We need the axle that takes a sewer crawler's motor torque to a rear wheel and to the chain for the other wheels. Measure from the outer face of the inner bearing, outward positive, in mm:

- bevel gear, bore 12, 4 mm key: -26.5 to -8.5
- bearing, bore 15: -7 to 0
- sprocket, bore 17, 5 mm key: 2 to 20
- shim, 2 thick, then a bearing, bore 17: 22 to 29
- two lip seals for a 16 mm shaft: 29.3 to 43.3
- V-ring for the same diameter: 45 to 49.5
- wheel hub, bore 15, 5 mm key: 59 to 82; an M6 screw draws its cap against the axle's end at 84

A jammed wheel asks 17 N m. The bevel gear's teeth then take 850 N tangentially, 140 N toward the axis and 280 N outward along it, at a radius of 20 and at -17.5. The wheel may carry 220 N at 66. Bearings and seals are pushed on from the ends. Gritty sewage reaches the outer end. Yearly number: 240.

The seals need a hard, rustproof land, so the axle is turned from 420 stainless. The 16 mm land is hardened, and ground together with the bearing seats.

The diameters fall outward from 17 to 16 to 15 mm. The outer bearing therefore passes every smaller seat freely, and a 1.4 mm long taper leads the seal lips up onto the land. Unstretched, the lips are about 1 mm smaller than the land, so they can rub on the 15 mm seat, where the edges of the wheel's keyway would nick them. Cover that keyway with thin, smooth tape until the seals are past it. A 21 mm collar, 2 mm wide, separates the inner bearing from the sprocket and gives both a shoulder.

The weakest place is the 12 mm seat under the bevel gear, which has a 2.5 mm deep keyway. Counting only a 9.5 mm core, 17 N m gives 17,000 / 168 = 101 MPa in shear. The gear overhangs its bearing, so its teeth also bend the seat. At the shoulder at -8.5 the two moments are 850 x 9 = 7,650 N mm and 280 x 20 - 140 x 9 = 4,340 N mm, at right angles, so together 8,800 N mm, or 8,800 / 84 = 105 MPa. Bending and shear combine to √(105² + 3 x 101²) = 204 MPa, about 60% of the 345 MPa at which the steel yields unhardened.

The keyways are 16 mm long for the gear and the sprocket and 18 mm for the wheel, all milled on the same side. The outer end has an M6 thread, 14 mm deep.

The part in FreeCAD (millimetres):

```python
"""Drive axle."""

import math
import FreeCAD as App
import Part
from FreeCAD import Vector

EDGE, FINE_EDGE = 0.5, 0.3  # lead-in chamfers
PITCH = {2: 0.4, 2.5: 0.45, 3: 0.5, 4: 0.7, 5: 0.8, 6: 1, 8: 1.25, 10: 1.5, 12: 1.5, 16: 1.5}
DRILL_POINT = 140
KEYWAY = {4: (2.5, 1.8), 5: (3, 2.3)}  # DIN 6885 key: depth in shaft and hub
BEARING = {"708": (8, 22, 7), "7901": (12, 24, 6), "6703": (17, 23, 4), "6802": (15, 24, 5), "6805": (25, 37, 7), "6902": (15, 28, 7), "6903": (17, 30, 7)}
TRACK = 224
RIM_JOINT = 16
AXLE_PILOT = 2
SPROCKET_L = 18
AXLE_D, AXLE_LAND_D, AXLE_SEAT_D, AXLE_LEAD = 15, 16, 17, 1.4  # wheel seat, seal land and sprocket seat: bearings pass the smaller ones freely
AXLE_COLLAR_D = 21
AXLE_COLLAR = 2
SHIM_T = 2
V_RING_W = 4.5
SPROCKET_KEY, WHEEL_KEY, BEVEL_KEY = (5, 16), (5, 18), (4, 16)  # width, length
BEVEL_BORE = 12
BEVEL_BACK = 19
BEVEL_FRONT = 1
MOTOR_X = 18.5
CHASSIS_W = 136
CHANNEL_X = CHASSIS_W / 2 - SHIM_T - SPROCKET_L - AXLE_COLLAR
COVER_BOSS_H = 23


def half_section(*corners):
    """Half the section of a round piece about Z, from corners (diameter, z); a third number is that corner's chamfer."""
    spots, points = [Vector(c[0] / 2, 0, c[1]) for c in corners], []
    for k, (corner, spot) in enumerate(zip(corners, spots)):
        beside = (spots[k - 1], spots[(k + 1) % len(spots)])
        points += [spot + (q - spot).normalize() * corner[2] for q in beside] if len(corner) > 2 else [spot]
    return Part.Face(Part.makePolygon(points + [points[0]]))


def turned(*corners):
    """A round piece about Z from the corners of its half section."""
    return half_section(*corners).revolve(Vector(0, 0, 0), Vector(0, 0, 1), 360)


def point_of(d, angle=DRILL_POINT):
    return d / 2 / math.tan(math.radians(angle / 2))


def tap_drill(d):
    return round(d - PITCH[d], 2)


def drilled_depth(d, depth):
    return depth + math.ceil(4 * PITCH[d]) / 2


def tapped(d, depth):
    """The room of a tapped hole that runs down from z = 0, with the drill's point."""
    drill, bottom = tap_drill(d), drilled_depth(d, depth)
    return turned((0, 0), (d, 0), (d, -depth), (drill, -depth), (drill, -bottom), (0, -bottom - point_of(drill)))


def key_room(d, z, key):
    """The room of a key in a shaft about Z: on the +Y side, its length along the shaft."""
    width, length = key
    r, y = width / 2, d / 2 - KEYWAY[width][0]
    low, high = z - length / 2 + r, z + length / 2 - r
    slot = Part.Wire([
        Part.LineSegment(Vector(r, y, low), Vector(r, y, high)).toShape(),
        Part.Arc(Vector(r, y, high), Vector(0, y, high + r), Vector(-r, y, high)).toShape(),
        Part.LineSegment(Vector(-r, y, high), Vector(-r, y, low)).toShape(),
        Part.Arc(Vector(-r, y, low), Vector(0, y, low - r), Vector(r, y, low)).toShape(),
    ])
    return Part.Face(slot).extrude(Vector(0, width, 0))


WHEEL_X = TRACK / 2
AXLE_END = WHEEL_X + RIM_JOINT + AXLE_PILOT - CHANNEL_X
BEVEL_SHOULDER, BEVEL_END = MOTOR_X + BEVEL_BACK - CHANNEL_X, MOTOR_X + BEVEL_FRONT - CHANNEL_X
SPROCKET_AT = AXLE_COLLAR + SPROCKET_L / 2
COVER_AT = CHASSIS_W / 2 - CHANNEL_X
AXLE_LAND = (COVER_AT + BEARING["6903"][2], COVER_AT + COVER_BOSS_H + V_RING_W)  # hardened and ground for the seals
AXLE_THREAD = 14


def axle_keys(end):
    """Shaft diameter, place and size of each key of an axle."""
    return [(AXLE_SEAT_D, SPROCKET_AT, SPROCKET_KEY),
            (AXLE_D, end - AXLE_PILOT - 1.5 - WHEEL_KEY[1] / 2, WHEEL_KEY),
            (BEVEL_BORE, (BEVEL_SHOULDER + BEVEL_END) / 2, BEVEL_KEY)]


end = AXLE_END

inner = [(0, BEVEL_END), (BEVEL_BORE, BEVEL_END, EDGE), (BEVEL_BORE, BEVEL_SHOULDER), (AXLE_D, BEVEL_SHOULDER, FINE_EDGE)]
shaft = turned(*inner, (AXLE_D, 0), (AXLE_COLLAR_D, 0, FINE_EDGE), (AXLE_COLLAR_D, AXLE_COLLAR, FINE_EDGE), (AXLE_SEAT_D, AXLE_COLLAR),
               (AXLE_SEAT_D, AXLE_LAND[0]), (AXLE_LAND_D, AXLE_LAND[0] + EDGE), (AXLE_LAND_D, AXLE_LAND[1]), (AXLE_D, AXLE_LAND[1] + AXLE_LEAD), (AXLE_D, end, 2 * EDGE), (0, end))
for d, z, key in axle_keys(end):
    shaft = shaft.cut(key_room(d, z, key))
shaft = shaft.cut(tapped(6, AXLE_THREAD).translated(Vector(0, 0, end)))

result = shaft
Part.show(result)
```
